Each electrode of a titration cell ends in a glass stub, 8 mm across and 12 mm high, from which platinum wires of 0.7 mm, up to 3.6 mm apart, stand 2 mm out; a cap must cover the joint between them and a 4.2 mm lead, so that a tug on the lead never reaches the glass seal. Measured up from the stub's foot, the cap may fill a radius of 9 mm before it meets the next neck, and its top takes a collar 3.5 mm thick on two M1.6x8 screws 9.6 mm apart. Methanol and other solvents splash it, hands hold it, and with two in every instrument 600 are made a year.

The cap must insulate, stand solvents and bond well to epoxy. Phenolic rod does all three and turns cleanly, so it needs no mould.

The outside is 14 mm across and 21.5 mm high. The lower bore, 8.2 mm, slips over the stub with 0.1 mm all round for epoxy. It is 13 mm deep, 1 mm more than the stub, so the cap seats at its foot and not on the stub's end.

Above it the bore narrows to a throat of 5 mm, just wider than the pair of wires at 4.3 mm over all. The soldered joints lie there. Epoxy fills the throat and keys under its step, so the cap takes a pull on the lead.

The two screw holes have 1.4 mm of wall outside and 1.5 mm inside. They are drilled 7 mm deep and stop 1.5 mm above the wide bore, beside which they would have hardly any wall.

CAD program (FreeCAD, mm):

```python
"""Electrode cap. Phenolic, which bears the reagent's solvents. Potted onto the glass; the lead is soldered to the platinum, and the epoxy in the throat takes its pull."""

import FreeCAD as App
import Part
from FreeCAD import Vector

CAP_D, CAP_H, CAP_BORE, CAP_BORE_DEPTH, CAP_THROAT = 14, 21.5, 8.2, 13, 5
LID_SCREW_PITCH = 9.6
CAP_THREAD = 5.5
CAP_DRILL = 7


def half_section(*corners):
    """Half section of a round piece: (radius, height)."""
    points = [Vector(r, 0, z) for r, z in corners]
    return Part.Face(Part.makePolygon(points + points[:1]))


cap = half_section((CAP_BORE / 2 + 0.4, 0), (CAP_D / 2 - 0.4, 0), (CAP_D / 2, 0.4), (CAP_D / 2, CAP_H), (CAP_THROAT / 2, CAP_H),
                   (CAP_THROAT / 2, CAP_BORE_DEPTH), (CAP_BORE / 2, CAP_BORE_DEPTH), (CAP_BORE / 2, 0.4)).revolve(Vector(0, 0, 0), Vector(0, 0, 1), 360)
for x in (-LID_SCREW_PITCH / 2, LID_SCREW_PITCH / 2):
    cap = cap.cut(Part.makeCylinder(0.8, CAP_THREAD, Vector(x, 0, CAP_H - CAP_THREAD)))
    cap = cap.cut(Part.makeCylinder(0.625, CAP_DRILL, Vector(x, 0, CAP_H - CAP_DRILL)))

result = cap
Part.show(result)
```
